The barrel houses two nested springs that balance a robot's arm. It rocks on two trunnions; their axis is the datum. 200 a year.

- Steel trunnion bosses, 90 mm across, are fixed in its sides on that axis. Their outer faces are 286 mm apart.
- A steel front cap ends the barrel at +375 mm, with a 245 mm rim and a 229.6 mm spigot 20 mm long. It is never removed.
- A steel rear cap ends it at -405 mm and may reach 26 mm inside. It must open for assembly.
- The piston rides on a plastic guide band of 229.7 mm. Its rear face moves between -372 and -160 mm.

The springs push the front cap with up to 38 kN. If the piston rod breaks, the rear cap must catch the piston, with about 5.5 kJ behind it. The hall is damp.

The guide band needs a smooth 230 mm bore, so I buy honed tube in S355, 245 mm outside with a 7.5 mm wall, and saw it to 780 mm. S355 also takes the welds of front cap and bosses. Bare, it would rust in the damp hall, so the barrel is painted outside after welding, with bore and thread masked, and its bore is greased before the piston goes in.

A 90 mm hole is milled through both sides for the bosses. There the net section is about 4,200 mm², so 38 kN gives 9 MPa. The piston stays behind these holes, and its band never crosses an edge.

Screws alone would be a poor catch for the piston. The rear end therefore has an internal M234 x 2 thread, 26 mm long, with a 4 mm relief behind it. The relief leaves a 5.3 mm wall, which yields at about 1.4 MN. Four countersunk 6.6 mm holes, 10 mm from the end, take screws that only lock the cap. The outer rear edge is broken 0.4 mm.

At the front that is too little. The cap's rim lies flush with the tube, so with a merely broken edge the weld that holds the springs' 38 kN would have no groove to fill. The front outer edge therefore has a bevel of 4 mm at 45 degrees; the filled groove bears about 13 MPa.

CAD program (CadQuery, mm):

```python
"""Barrel."""

import cadquery as cq

EDGE_BREAK = 0.4  # on the cut edges that a hand meets
CLEAR = 6.6  # for M6

BARREL_D, BARREL_REAR, BARREL_FRONT = 245, -405, 375  # from the trunnions
BARREL_WALL = 7.5  # cylinder tube, bought honed; painted outside after welding, greased inside
FRONT_BEVEL = 4  # the groove for the front cap's weld
CAP_SPIGOT = 20
CAP_THREAD, CAP_RELIEF = (234, 2, 26), 4  # the rear cap is screwed in, and would hold the piston with 1.4 MN; its four screws only lock it
BOSS_D = 90
COUNTERSINK = 13.6  # for ISO 10642 M6

barrel = (
    cq.Workplane("XY", origin=(0, 0, BARREL_REAR))
    .circle(BARREL_D / 2)
    .extrude(BARREL_FRONT - BARREL_REAR)
    # the outer edges, rear and front
    .faces("<Z").edges().chamfer(EDGE_BREAK)
    .faces(">Z").edges().chamfer(FRONT_BEVEL)
    .faces(">Z").workplane().hole(BARREL_D - 2 * BARREL_WALL)
)
barrel = barrel.cut(cq.Workplane("XZ").circle(BOSS_D / 2).extrude(BARREL_D, both=True))

thread = (
    cq.Workplane("XY", origin=(0, 0, BARREL_REAR))
    .circle(CAP_THREAD[0] / 2)
    .extrude(CAP_THREAD[2])
)
relief = (
    cq.Workplane("XY", origin=(0, 0, BARREL_REAR + CAP_THREAD[2]))
    .circle((CAP_THREAD[0] + 0.4) / 2)
    .extrude(CAP_RELIEF)
)
barrel = barrel.cut(thread).cut(relief)

r, bore = COUNTERSINK / 2, CLEAR / 2
cap_screw = (
    cq.Workplane("XZ", origin=(BARREL_D / 2 - 0.4, 0, BARREL_REAR + CAP_SPIGOT / 2))
    .polyline([(-8, 0), (-8, bore), (bore - r, bore), (1, r + 1), (1, 0)])
    .close()
    .revolve(360, (0, 0, 0), (1, 0, 0))
)
for angle in (45, 135, 225, 315):
    barrel = barrel.cut(cap_screw.rotate((0, 0, 0), (0, 0, 1), angle))

result = barrel
```
